We need 1,500 a year of the part that holds the cross feed screw of a lathe at its handwheel end, with the screw's axis and the saddle's front face as datums. It bolts to that face with two M6 screws, 30 mm either side of the axis and 11.5 mm below it, and takes bushes of 14 mm outside diameter for the screw's 10 mm journal and a thrust bearing, 18 mm across and 5.5 mm thick, at each end for 500 N either way. Round the axis the saddle's face has a bore, 19 mm across and 8 mm deep, which takes the screw's collar and the 4 mm of the inner bearing that stand out of the bracket. The cross slide travels out over it by 57 mm, its underside level with the axis; a groove in the slide leaves 24 mm free on each side of the axis and 12 mm above it, and the 44 mm dial on the handwheel must stay readable against a fixed mark.

The slide's overhang sets the length. The dial has to lie beyond 57 mm, so the bracket is 64 mm long. Its barrel is 44 mm across, like the dial, and carries the index line on top at the outer end.

A full barrel would hit the slide, so a flat is milled 11 mm above the axis for the first 58 mm, which leaves 1 mm under the groove's roof. The last 6 mm stay round. The outer bearing's pocket starts at 58.7 mm, so it lies wholly in that full section.

The flange is 76 mm wide and 8 mm thick, and its top stops 1 mm below the slide. One 14 mm bore runs right through, so both bushes line up. The bearing pockets are 18.2 mm, slightly free, because the balls centre the ring.

I mill it from C45, which keeps the thin wall under the flat sound, and chrome it against the operator's hands.

The model, in OpenSCAD:

```openscad
// Cross bracket. The screw's axis lies at x = 0, z = 25 and the saddle's front face at y = -118;
// z points up and the handwheel's end to -y.

$fn = 96;

eps = 0.01;

M6_CLEARANCE = 6.6;
INDEX = 0.3;
RING_PLAY = 0.2;  // beside a journal, a housing ring lies free in its seat and is centred by its balls
CROSS_TOP = 50;
CROSS_RANGE = [-55, 45];
SADDLE_Y = [-118, 88];
FEED_D = 10;
CROSS_DIAL_D = 44;
// bore, outside, length
FEED_BUSH = [FEED_D, 14, 8];
FEED_SHAFT_RING = [FEED_D, 17.8, 2];
FEED_HOUSING_RING = [10.2, 18, 3.5];
FEED_SEAT_D = FEED_HOUSING_RING[1] + RING_PLAY;
FEED_BEARING_T = FEED_SHAFT_RING[2] + FEED_HOUSING_RING[2];
INNER_SEAT = 1.5;
OUTER_SEAT = 5.3;
CROSS_Z = 25;
CROSS_GUIDE = 12;
CROSS_HALF = 62.5;
CROSS_Y = [-120, 80];
CROSS_SCREW_Z = 25;
CROSS_BRACKET_L = 64;
CROSS_BRACKET_SCREWS = [-30, 30];
CROSS_BRACKET_SCREW_Z = 13.5;
// the slide passes over the bracket's flat, up to the dial's index collar
CROSS_FLAT_Y = CROSS_Y[0] + CROSS_RANGE[0] - 1;
CROSS_FLAT_Z = CROSS_Z + CROSS_GUIDE - 1;
INDEX_L = 8;

back = SADDLE_Y[0];
FLANGE_T = 8;
FLANGE_TOP = 24;
FLANGE_FILLET = 4.5;

// Stands a profile or cylinder up, so that its own z points to the front.
module front(x = 0, y = 0, z = 0) {
    translate([x, y, z]) rotate([90, 0, 0]) children();
}

module oblong(u0, u1, v0, v1, r) {
    translate([u0 + r, v0 + r])
        offset(r = r) square([u1 - u0 - 2 * r, v1 - v0 - 2 * r]);
}

// Fills the corner between the flange's top and the round body.
module flange_fillet(r) {
    reach = CROSS_DIAL_D / 2 + r;
    v = FLANGE_TOP + r;
    u = sqrt(pow(reach, 2) - pow(v - CROSS_SCREW_Z, 2));
    end = 180 + asin((v - CROSS_SCREW_Z) / reach);
    steps = 24;
    polygon(concat(
        [[0, FLANGE_TOP - 2], [u, FLANGE_TOP - 2]],
        [for (i = [0 : steps])
            let (a = 270 + (end - 270) * i / steps)
            [u + r * cos(a), v + r * sin(a)]]
    ));
}

module flange() {
    front(y = back) linear_extrude(FLANGE_T) {
        oblong(-38, 38, 2, FLANGE_TOP, 2);
        flange_fillet(FLANGE_FILLET);
        mirror([1, 0]) flange_fillet(FLANGE_FILLET);
    }
}

// Where the inner and the outer thrust bearing sit, and the bush's bore between them.
module bracket_bore() {
    front(y = back + eps, z = CROSS_SCREW_Z)
        cylinder(d = FEED_BUSH[1], h = CROSS_BRACKET_L + 2 * eps);
    front(y = back - INNER_SEAT + FEED_BEARING_T, z = CROSS_SCREW_Z)
        cylinder(d = FEED_SEAT_D, h = FEED_BEARING_T);
    front(y = back - CROSS_BRACKET_L + OUTER_SEAT, z = CROSS_SCREW_Z)
        cylinder(d = FEED_SEAT_D, h = FEED_BEARING_T);
}

module screw_holes() {
    for (x = CROSS_BRACKET_SCREWS)
        front(x, back + eps, CROSS_BRACKET_SCREW_Z)
            cylinder(d = M6_CLEARANCE, h = FLANGE_T + 2 * eps);
}

// A 90 degree vee, engraved along the top of the collar.
module index_line() {
    front(0, back - CROSS_BRACKET_L - 1 + INDEX_L, CROSS_SCREW_Z + CROSS_DIAL_D / 2)
        linear_extrude(INDEX_L)
            polygon([[0, -INDEX], [1, 1 - INDEX], [-1, 1 - INDEX]]);
}

difference() {
    union() {
        flange();
        front(y = back, z = CROSS_SCREW_Z)
            cylinder(d = CROSS_DIAL_D, h = CROSS_BRACKET_L);
    }
    translate([-CROSS_HALF, CROSS_FLAT_Y, CROSS_FLAT_Z])
        cube([2 * CROSS_HALF, back - CROSS_FLAT_Y + eps, CROSS_TOP - CROSS_FLAT_Z]);
    bracket_bore();
    screw_holes();
    index_line();
}
```
